- Rear half of the gutter round a cargo tub, under a robot's lid. It catches rain and keeps it off the gears and electronics below. 50 a year.
- Datum: x forward, y left from the centre, z from the floor, mm.
- Tub, 2.5 thick: inside of its rear wall at x −97 just under the flange, of its sides at y ±152. Its flange reaches out to x −109 and y ±165, and slopes down forward by 5 degrees. The flange's underside, at z 481 by the rear wall, meets the walls in a fillet of 2.5; the walls draw in downward by 3 degrees.
- Lid opening above: rear edge bowed, at x −166 in the middle, sides at y ±173 widening to ±178. The lid surround is bonded onto this piece's wall there; its underside follows the body's crown, from z 525 at that middle to about 495 at the joint.
- Front half joins at x 45, and has its own drains.
- Two lid arms, 12 thick, at y ±117, swing through it on a 12 mm shaft at x −197, z 486. Each is slid onto the shaft's end, at y ±124, once this piece is in. On the left two cables, 3.5 and 2 thick, follow the arm.
- An angle sensor outside the right arm reads a magnet ending at y −136, through this piece.
- Bulkhead face at x −260, screws at (y ±120, z 462).
- Drain hoses, bore 10.1, at (−176, ±116), top at z 404.

The arms must pass through the floor of the gutter, so each gets a deep cup with its own drain at the bottom. Cups, sloping floor, kerb and hose spigots in one piece cannot be formed from sheet. At 50 a year I sinter them from PA12, with walls of 2 mm (1.3 mm in the floor's steep step behind the tub, 1 mm in the spigots), and seal the nylon with paint.

The floor drops from z 475 behind the tub to about 460 at the joint, so water there runs on into the front half. A kerb stands 1.6 to 3 mm outside the tub's wall, under its flange, and keeps the gutter's water out of the gap. The fillet under the flange sets this distance: behind the tub it leaves 0.7 mm at the kerb's top. With the kerb 1 mm closer to the tub, only 0.1 mm would be left there, which a sintered and a formed part cannot hold. I ask the front half's designer to move its kerb out by 1 mm all round, to y ±157 on its inside at the joint, so that the two meet in line; its ribs stay where they are.

Each cup is 27.5 mm wide inside, with 14.7 mm of it outboard of the arm, for the cables on the left and the magnet on the right. Either arm also needs 12.7 mm of it to slide onto the shaft's end. Slots admit the shaft. Only the right cup's outer wall stays whole, because the sensor reads through its 2 mm.

Long 12 mm bosses reach back to the bulkhead. Spigots of 10 mm take the hoses, which are glued on, since with 0.1 mm of play they do not grip. At the joint a rib under each gutter, 22 × 8 mm, gives the bond its area.

The part in FreeCAD (millimetres):

```python
"""Rear liner."""

import math

import FreeCAD as App
import Part
from FreeCAD import Vector

SIDES = (1, -1)  # left, right


def both(half, axis=0):
    """A symmetric outline from its half."""
    return [*half, *(tuple(-v if k == axis else v for k, v in enumerate(p)) for p in reversed(half) if p[axis])]


NOSE, NOSE_Z, NOSE_CROWN_PLAN, NOSE_CROWN_SIDE = 325, 200, 700, 680
TAIL, TAIL_CROWN_PLAN, TAIL_CROWN_SIDE = -405, 900, 2500
WAIST, WAIST_X, WAIST_Z, FLANK_CROWN_PLAN, FLANK_CROWN_END = 242, 10, 235, 2750, 780
ROOF, ROOF_X, ROOF_CROWN_SIDE, ROOF_CROWN_END = 526, -260, 3600, 1100
HUMP, HUMP_X, HUMP_RUN = 18, -160, 110
SHOULDER_BLEND, CORNER_BLEND = 60, 100
SKIN_CENTRE, SKIN_RAYS, SKIN_RINGS = (-35, 0, 120), 104, 36
LID_APERTURE = both([(-170, 0, 1800), (-158, 173, 30), (300, 184, 10)], 1)
COLUMN_D = 12
CAP_Z = 611
SHEET = 3
TUBE = 20
UPRIGHT_X = (-250, 205)
TOP_Z = 405
BULKHEAD_X = UPRIGHT_X[0] - TUBE / 2
PILOT = 2.8
PILOT_DEPTH = 12
HINGE_X = -197
HINGE_Z = 486
LID_ORIGIN = (-144, 0, 492)
LID_TILT = 5
TUB = (48, 331, -152, 152, 36)
TUB_WALL = 2.5
GASKET_GAP = 4.2
LINER_WALL, LINER_JOINT_X, LINER_GAP, KERB_W = 2, 45, 5, -GASKET_GAP - TUB_WALL - 0.8  # the gap clears the fillet under the tub's flange
LINER_FLOOR = [(-180, 488.5), (-133, 483.5), (-126, 475), (223, 444.5), (290, 447)]
CUP, CUP_Y = [(-208, 493), (-208, 455), (-184, 420), (-150, 420), (-108, 446), (-108, 475), (-126, 476), (-150, 485)], (110.5, 138)
DRAINS, DRAIN_BORE, HOSE, HOSE_Z, HOSE_GRIP = [(-176, side * 116) for side in SIDES], 8, (10.1, 13), (66, 404), 14
LINER_STAYS = both([(120, 462)])  # on the bulkhead (y, z)


def outline(corners):
    """A face from corners (u, v) or (u, v, radius)."""
    ring = corners if sum(a[0] * b[1] - a[1] * b[0] for a, b in zip(corners, [*corners[1:], corners[0]])) > 0 else corners[::-1]
    runs = []
    for before, here, after in zip([ring[-1], *ring], ring, [*ring[1:], ring[0]]):
        p = Vector(here[0], here[1], 0)
        if len(here) == 2:
            runs.append([p])
            continue
        a = (Vector(before[0], before[1], 0) - p).normalize()
        b = (Vector(after[0], after[1], 0) - p).normalize()
        half = a.getAngle(b) / 2
        back = here[2] / math.tan(half)
        runs.append([p + a * back, p + (a + b).normalize() * (here[2] / math.sin(half) - here[2]), p + b * back])
    edges = []
    for run, following in zip(runs, [*runs[1:], runs[0]]):
        if len(run) == 3:
            edges.append(Part.Arc(*run).toShape())
        edges.append(Part.LineSegment(run[-1], following[0]).toShape())
    return Part.Face(Part.Wire(edges))


def panel(u0, u1, v0, v1, radius):
    return outline([(u, v, radius) for u, v in ((u0, v0), (u1, v0), (u1, v1), (u0, v1))])


def across(profile, y0, y1):
    """A side view's profile (x, z) as a solid from y0 to y1."""
    face = profile.rotated(Vector(0, 0, 0), Vector(1, 0, 0), 90).translated(Vector(0, y0, 0))
    return face.extrude(Vector(0, y1 - y0, 0))


def blend(a, b, width):
    return max(a, b) + (max(width - abs(a - b), 0) / width) ** 3 * width / 6


def skin_level(x, y, z):
    """Zero on the skin, negative inside it."""
    rise = min(max((HUMP_X - x) / HUMP_RUN, 0), 1)
    nose = x - NOSE + (y**2 / NOSE_CROWN_PLAN + (z - NOSE_Z) ** 2 / NOSE_CROWN_SIDE) / 2
    tail = TAIL - x + (y**2 / TAIL_CROWN_PLAN + (z - WAIST_Z) ** 2 / TAIL_CROWN_SIDE) / 2
    side = abs(y) - WAIST + ((x - WAIST_X) ** 2 / FLANK_CROWN_PLAN + (z - WAIST_Z) ** 2 / FLANK_CROWN_END) / 2
    roof = z - ROOF + ((x - ROOF_X) ** 2 / ROOF_CROWN_SIDE + y**2 / ROOF_CROWN_END) / 2 - HUMP * rise**2 * (3 - 2 * rise)
    return blend(blend(blend(side, roof, SHOULDER_BLEND), nose, CORNER_BLEND), tail, CORNER_BLEND)


def on_skin(start, way):
    """Where a line from inside the body meets the skin."""
    near, far = 0, 700 / math.hypot(*way)
    for _ in range(21):
        middle = (near + far) / 2
        point = [s + middle * w for s, w in zip(start, way)]
        near, far = (middle, far) if skin_level(*point) < 0 else (near, middle)
    return Vector(*point)


def skin_normal(point, step=0.01):
    x, y, z = point
    level = skin_level(x, y, z)
    return Vector(skin_level(x + step, y, z) - level, skin_level(x, y + step, z) - level, skin_level(x, y, z + step) - level).normalize()


def closed_curve(points):
    curve = Part.BSplineCurve()
    curve.interpolate(Points=points, PeriodicFlag=True, Parameters=[float(k) for k in range(len(points) + 1)])
    return Part.Wire([curve.toShape()])


def rays(rise):
    reach = (NOSE - TAIL) / 2 * math.cos(rise), WAIST * math.cos(rise), (ROOF - SKIN_CENTRE[2]) * math.sin(rise)
    return [(reach[0] * math.cos(turn), reach[1] * math.sin(turn), reach[2]) for turn in (math.tau * k / SKIN_RAYS for k in range(SKIN_RAYS))]


def skin():
    """The whole body as one solid, lofted through rings from the sill to the middle of the roof."""
    rings = [[on_skin(SKIN_CENTRE, way) for way in rays(math.radians(89.7 * k / SKIN_RINGS))] for k in range(SKIN_RINGS + 1)]
    crest = on_skin(SKIN_CENTRE, (0, 0, 1))
    normal = skin_normal(crest)
    rings[-1] = [p + normal * normal.dot(crest - p) for p in rings[-1]]
    return Part.makeLoft([closed_curve(ring) for ring in rings], True, False, False, 8)


def grown(box, by):
    return box[0] - by, box[1] + by, box[2] - by, box[3] + by, box[4] + by


LID_FLOOR = App.Placement(Vector(*LID_ORIGIN), App.Rotation(Vector(0, 1, 0), LID_TILT))


def in_lid(u, v, w):
    return LID_FLOOR.multVec(Vector(u, v, w))


SPIGOT_Z = HOSE_Z[1] - HOSE_GRIP


def liner_plan(wall):
    """What lies inside the lid's opening and over the liner's floor, or the same grown by the wall."""
    room = outline(LID_APERTURE).makeOffset2D(wall + 0.1).extrude(Vector(0, 0, CAP_Z))
    side = outline([*((x, z - wall) for x, z in LINER_FLOOR), (LINER_FLOOR[-1][0], CAP_Z), (LINER_FLOOR[0][0], CAP_Z)])
    return room.common(across(side, -WAIST, WAIST))


def cups(wall):
    """One round each lid arm."""
    if wall:
        profile = outline(CUP).makeOffset2D(wall)
    else:  # open at the top
        profile = outline([(CUP[0][0], CAP_Z), *CUP[1:5], (CUP[4][0], CAP_Z)])
    y0, y1 = CUP_Y[0] - wall, CUP_Y[1] + wall
    return [across(profile, y0, y1), across(profile, -y1, -y0)]


def liner():
    """Its wall is bonded under the lid surround, and its kerb stands under the tub's flange; hoses drain it."""
    mouth = grown((in_lid(TUB[0], 0, 0).x, in_lid(TUB[1], 0, 0).x, *TUB[2:]), LINER_GAP)
    low = LINER_FLOOR[3][1] - LINER_WALL
    up = Vector(0, 0, 1)
    forward = Vector(1, 0, 0)

    under_lid = Part.makeBox(1000, 2 * WAIST, CAP_Z, Vector(-500, -WAIST, KERB_W - CAP_Z)).transformed(LID_FLOOR.toMatrix())
    kerbs = panel(*grown(mouth, LINER_WALL)).extrude(Vector(0, 0, CAP_Z))
    kerbs = kerbs.common(liner_plan(LINER_WALL / 2)).common(under_lid)

    piece = liner_plan(LINER_WALL).common(skin())
    added = cups(LINER_WALL)
    for y, z in LINER_STAYS:
        added.append(Part.makeCylinder(COLUMN_D / 2, HINGE_X - BULKHEAD_X, Vector(BULKHEAD_X, y, z), forward))
    for x, y in DRAINS:
        added.append(Part.makeCylinder((HOSE[0] - 0.1) / 2, low + 1 - SPIGOT_Z, Vector(x, y, SPIGOT_Z), up))
        added.append(Part.makeCylinder(HOSE[1] / 2, low + 1 - TOP_Z - SHEET, Vector(x, y, TOP_Z + SHEET + 0.5), up))
    piece = piece.multiFuse(added)
    for room in [liner_plan(0), *cups(0)]:
        piece = piece.cut(room)
    piece = piece.fuse(kerbs)

    openings = [panel(*mouth).extrude(Vector(0, 0, CAP_Z))]
    for x, y in DRAINS:
        openings.append(Part.makeCylinder(DRAIN_BORE / 2, CAP_Z, Vector(x, y, 0), up))
    # the hinge shaft, and on the left the lid's cables
    openings.append(across(panel(HINGE_X - 30, HINGE_X + 9, HINGE_Z - 9, HINGE_Z + 30, 8), -CUP_Y[1], 2 * WAIST - CUP_Y[1]))
    for y, z in LINER_STAYS:
        openings.append(Part.makeCylinder(PILOT / 2, PILOT_DEPTH, Vector(BULKHEAD_X, y, z), forward))
    for opening in openings:
        piece = piece.cut(opening)
    return piece


top = in_lid(LINER_JOINT_X - LID_ORIGIN[0], 0, -16.5).z
lugs = [Part.makeBox(12, 22, 8, Vector(LINER_JOINT_X - 6, side * (TUB[3] + LINER_GAP + 11) - 11, top - 8)) for side in SIDES]
half = liner().multiFuse(lugs)
half = half.cut(Part.makeBox(400, 2 * WAIST, CAP_Z, Vector(LINER_JOINT_X, -WAIST, 0)))

result = half.removeSplitter()
Part.show(result)
```
